A 400 mm wide tote of 100 kg rolls by hand into a robot's cargo bay. This part carries the left ends of the rollers and keeps the tote on its track. In mm: x from the track's middle, y rearward, heights from the bay's floor, 3 thick.

- Roller spindles, 10 across, 428 long: height 9; y −455, then −310 to 165 every 95. The tote's underside is at 24.
- Catch shaft's bush, 14 outside: y −410, height 11.
- Rails under the floor, M5 nuts: x 209; y −365, −90, 200.
- Floor hole for an M5 screw from below: x 209, y −432.
- End stop, its end face at x 203: M5 threads at y 284, heights 12 and 30.
- An earth lead on M4 near y −388.
- A lock stands beyond x 218.

Loads: 500 N down at any spindle, 500 N forward at the bush. Thirty a year.

Spindles, bush and fence all lie in one line, so a single 12 × 40 mm flat bar of 6061-T6 does the work of separate bearing blocks and a rail. Its inner face at x 203 leaves the tote 3 mm a side, and its outer face at 215 clears the lock.

The bar stands 16 mm above the rollers. At the front a 40 mm long flare, 8 mm deep, leads the tote in. It is milled only into the upper 20 mm, so the lead roller's seat below stays whole.

Three long M5 screws go down through the bar and floor into the rails. The worst section is at the front one, where the lead roller's 500 N acts 90 mm away: 45 N m on 6.5 mm of remaining width gives 26 MPa. A thread in the foot at y −432 ties the overhanging end to the floor. The spindle seats are 10.2 mm, drilled through, so the spindles' ends slide in from the track's side.

The model, in CadQuery:

```python
"""Left guide. x and y are as in the brief; z counts from the ground under the robot, so the top of the bay's floor is at z 861.04."""

import cadquery as cq

T_FLOOR = 3.04
PROFILE = 30
MID_RAIL_Z = 843
FLOOR_RAIL_Y = (-365, -90, 200)
GUIDE_X, GUIDE, GUIDE_Y, GUIDE_LEAD, GUIDE_EARTH = 209, (12, 40), (-485, 296), (40, 8, 20), (-388, 27)  # a roller track for a 600 x 400 tote
ROLLER_COUNT = 7
LEAD_ROLLER_Y = -455
ROLLER_Y = -310
ROLLER_PITCH = 95
ROLLER_UP = 9
SPINDLE_SEAT = 10.2
END_STOP_Y = 284
END_STOP_SCREW_UP = (12, 30)
PAWL_Y = -410
PAWL_UP = 11
PAWL_TAIL = 22
CATCH_BUSH = (14, 11)
PITCH = {3: 0.5, 4: 0.7, 5: 0.8, 6: 1, 8: 1.25, 16: 2}
BLIND = {3: 9, 4: 11, 5: 11, 6: 10, 8: 20}
CLEAR = {3: 3.4, 4: 4.5, 5: 5.5, 6: 6.6, 8: 9}
FLOOR_LOW = MID_RAIL_Z + PROFILE / 2
FLOOR_TOP = FLOOR_LOW + T_FLOOR
ROLLER_Z, GUIDE_IN = FLOOR_TOP + ROLLER_UP, GUIDE_X - GUIDE[0] / 2
PAWL_Z = FLOOR_TOP + PAWL_UP

GUIDE_SCREWS = [(GUIDE_X, y) for y in FLOOR_RAIL_Y]
GUIDE_FOOT_SCREWS = [(GUIDE_X, PAWL_Y - PAWL_TAIL)]
SPINDLE_SEATS = [(y, ROLLER_Z) for y in (LEAD_ROLLER_Y, *(ROLLER_Y + k * ROLLER_PITCH for k in range(ROLLER_COUNT - 1)))]
END_STOP_SCREWS = [(END_STOP_Y, FLOOR_TOP + up) for up in END_STOP_SCREW_UP]
CATCH_BUSHES = [(PAWL_Y, PAWL_Z)]
GUIDE_EARTH_SCREW = (GUIDE_EARTH[0], FLOOR_TOP + GUIDE_EARTH[1])


def holes(plane, places, d, depth):
    return plane.pushPoints(places).circle(d / 2).extrude(depth)


def tapped(plane, places, m):
    """Blind threads, drilled three pitches deeper."""
    thread = holes(plane, places, m, BLIND[m])
    drill = holes(plane, places, round(m - PITCH[m] + 0.01, 1), BLIND[m] + 3 * PITCH[m])
    return thread.union(drill)


(width, high), front, (lead, flare, deep) = GUIDE, GUIDE_Y[0], GUIDE_LEAD
inner = cq.Workplane("YZ", origin=(GUIDE_IN, 0, 0))
foot = cq.Workplane("XY", origin=(0, 0, FLOOR_TOP))

guide = cq.Workplane("XY", origin=(GUIDE_IN, front, FLOOR_TOP)).box(width, GUIDE_Y[1] - front, high, centered=False)
plan = [(GUIDE_IN, front), (GUIDE_IN + flare, front), (GUIDE_IN, front + lead)]
guide = guide.cut(foot.workplane(offset=high).polyline(plan).close().extrude(-deep))
guide = (
    guide.cut(holes(inner, SPINDLE_SEATS, SPINDLE_SEAT, width))
    .cut(holes(inner, CATCH_BUSHES, CATCH_BUSH[0], width))
    .cut(holes(foot, GUIDE_SCREWS, CLEAR[5], high))
    .cut(holes(inner, END_STOP_SCREWS, CLEAR[5], width))
    .cut(tapped(foot, GUIDE_FOOT_SCREWS, 5))
    .cut(holes(inner, [GUIDE_EARTH_SCREW], 4, width))
)

result = guide
```
